A robot's cable bundle lies loose in a ring-shaped trough in the cast base and rolls there as a U about 85 mm high while the arm turns ±170°; this part keeps it off the rough metal. At its mouth the trough runs between radii 55 and 76 mm about the turning axis. Taking its floor as zero height, the bundle is clamped 10 mm up at 185°, its moving end is held 95 mm up at about 94° with the arm straight ahead, the bend of the U stays between -120° and 50°, and a 12 mm square bridge of metal crosses the trough at 180° with its centre 55.5 mm up; the trough's floor has two M3 threads for this part, at 92° and 250° on a radius of 65 mm; the cables are greased, and 1,500 sets are built a year.

Greased cables need a smooth, slippery wall, and the trough's mouth leaves only 21 mm for wall and bundle together. PA6 suits the rubbing, and moulding gives a 1.2 mm wall in one piece at this volume.

The liner is a ring-shaped channel, 92 mm deep and open at the top. It stands 0.5 mm off the column and 0.8 off the outer wall at its rim, and tapers by 0.5° to leave the tool. About 17 mm stays free for the bundle at the rim.

A full-depth ring would hit the bridge at 180°. There the floor steps up to a shelf 12 mm under the rim, which passes over the bridge and carries the upper leg of the U. The bend never comes that far. Both ends of the deep part are open, so the lower leg runs in from its clamp under the shelf. Two M3 screws hold the floor down at a radius of 65 mm.

The model, in CadQuery:

```python
"""Trough liner, drawn upside down: z = 0 on the rim, and the underside of its floor at z = 92.
In the base its x axis points to 171 degrees, and a drawn angle a lies at 171 - a."""

import math
import cadquery as cq

HEAVY_WALL = 5
CLEARANCE = {3: 3.4, 4: 4.5, 5: 5.5, 6: 6.6, 8: 9}
NECK_R = 81
TROUGH_FLOOR = 107
COLUMN_R = 55
LOOP_R = 65
TROUGH_R = NECK_R - HEAVY_WALL
LINER_TOP, LINER_WALL, LINER_DRAFT, LINER_GAPS = 199, 1.2, 0.5, (0.5, 0.8)  # the loop rolls in a nylon liner, which stands off the column and the wall
SHELF_DEPTH = 12
SHELF_FROM = 47
LINER_FLOOR_TO = 20


def polar(r, angle):
    return r * math.cos(math.radians(angle)), r * math.sin(math.radians(angle))


LINER_SCREWS = [polar(LOOP_R, angle) for angle in (79, -79)]
LINER_DEPTH = LINER_TOP - TROUGH_FLOOR


def liner_body(wall):
    """The trough liner's outside, or with a wall its room; z = 0 on the rim. Both ends of the deep part are open."""
    inner, outer, depth = COLUMN_R + LINER_GAPS[0] + wall, TROUGH_R - LINER_GAPS[1] - wall, LINER_DEPTH - wall
    fall = depth * math.tan(math.radians(LINER_DRAFT))
    ring = (
        cq.Workplane("XZ")
        .polyline([(inner, 0), (outer, 0), (outer - fall, depth), (inner + fall, depth)])
        .close()
        .revolve(360, (0, 0, 0), (0, 1, 0))
        .faces(">Z")
        .edges()
        .fillet(3 - wall)
    )
    edge = SHELF_FROM + wall * (SHELF_FROM - LINER_FLOOR_TO) / (LINER_DEPTH - SHELF_DEPTH)
    step = (
        cq.Workplane("XZ")
        .polyline([(LINER_FLOOR_TO, LINER_DEPTH), (edge, SHELF_DEPTH - wall), (NECK_R, SHELF_DEPTH - wall), (NECK_R, LINER_DEPTH)])
        .close()
        .extrude(NECK_R, both=True)
    )
    return ring.cut(step)


thread = 3

cover = liner_body(0).cut(liner_body(LINER_WALL))
screw_holes = (
    cq.Workplane("XY", origin=(0, 0, LINER_DEPTH))
    .pushPoints(LINER_SCREWS)
    .circle(CLEARANCE[thread] / 2)
    .extrude(7, both=True)
)

result = cover.cut(screw_holes)
```
